On each side of a driverless lifting vehicle a rocking wheel arm needs end stops, and this piece carries them out from the frame's upright steel side plate, above a steel floor plate. Take the corner where the side plate's outer face meets the floor plate's top as datum: the arm's tail is 20 mm thick, runs from 150 to 170 mm out, and must stop with its lower edge 19.4 mm up on a 12 mm rubber buffer squeezed to 6, and with its upper edge 75.6 mm up on a 5 mm pad. Both rubbers are 30 mm long across the vehicle. If a wheel stands on something higher than its travel, the tail pushes up with about 6.2 kN. Moving parts of the lift pass 104 mm above the floor plate; 600 pieces a year.

The stops have to sit above and below the tail, so the plate reaches round it with a slot that is open outwards. The slot runs from 13.4 to 80.6 mm up, which is the tail's travel plus the rubbers, and is 36 mm deep for their 30 mm length.

I cut it by laser from 10 mm S355 and weld it to side plate and floor plate. At 99 mm high it clears the lift by 5 mm. The lip above the slot is 18.4 mm high: 6.2 kN x 19 mm = 118 N m gives 210 MPa.

A window of 100 x 64 mm takes out 0.5 kg. The 26 mm strip above it is then the most loaded place, with 6.2 kN x 50 mm / 1,127 mm3 = 275 MPa in bending if it carries all the shear. That is acceptable for a rare event. One lower corner is cut off by 8 mm for the frame's weld.

CAD program (CadQuery, mm):

```python
"""Outrigger. x runs outward from the vehicle's middle and y up from the ground; the corner of side plate and floor plate is at (175, 31)."""

import math
import cadquery as cq


def cos(angle):
    return math.cos(math.radians(angle))


def tan(angle):
    return math.tan(math.radians(angle))


FLOOR_Z, FLOOR_T = 28, 3  # base plate
FLOOR_TOP = FLOOR_Z + FLOOR_T
WHEEL_D = 160
WHEEL_Z = WHEEL_D / 2
PIVOT_X = -230  # the side rockers' pivots, about which the frame would tip when it brakes; the wheels keep 30 % of the weight
ROCK, WHEEL_RISE = 3, 2.5  # degrees that a rocker's tail swings down, and up
ROCKER_TAIL = (112, 24)  # end and height of the tail that meets the stop pads
STOP_PAD = (30, 10, 5)  # rubber stops of the rockers
TAIL_BUFFER, TAIL_SQUEEZE = (30, 10, 12), 6  # under each rocker's tail: from 2 degrees on it takes up the frame's pitching
WEB_Y = 165
WEB_T = 10
OUTRIGGER_X, OUTRIGGER_T, OUTRIGGER_END, OUTRIGGER_TOP, OUTRIGGER_SLOT_Y = 100, 10, 352, 130, 316  # outriggers
OUTRIGGER_WINDOW = (245, 72, 100, 64)
WEB_OUT = WEB_Y + WEB_T
TAIL_DOWN, TAIL_UP = ((OUTRIGGER_X + OUTRIGGER_T / 2 - PIVOT_X) * tan(swing) + ROCKER_TAIL[1] / 2 / cos(swing) for swing in (ROCK, WHEEL_RISE))
TAIL_SLOT = (WHEEL_Z - TAIL_DOWN - TAIL_BUFFER[2] + TAIL_SQUEEZE, WHEEL_Z + TAIL_UP + STOP_PAD[2])


def window(x, y, length, width, radius=12):
    return cq.Workplane("XY").center(x, y).rect(length, width).extrude(OUTRIGGER_T).edges("|Z").fillet(radius)


result = (
    cq.Workplane("XY", origin=(WEB_OUT, FLOOR_TOP, 0))
    .box(OUTRIGGER_END - WEB_OUT, OUTRIGGER_TOP - FLOOR_TOP, OUTRIGGER_T, centered=False)
    .edges("|Z and <X and <Y")
    .chamfer(8)
    .cut(window(OUTRIGGER_SLOT_Y + 50, sum(TAIL_SLOT) / 2, 100, TAIL_SLOT[1] - TAIL_SLOT[0], 4))
    .cut(window(*OUTRIGGER_WINDOW))
)
```
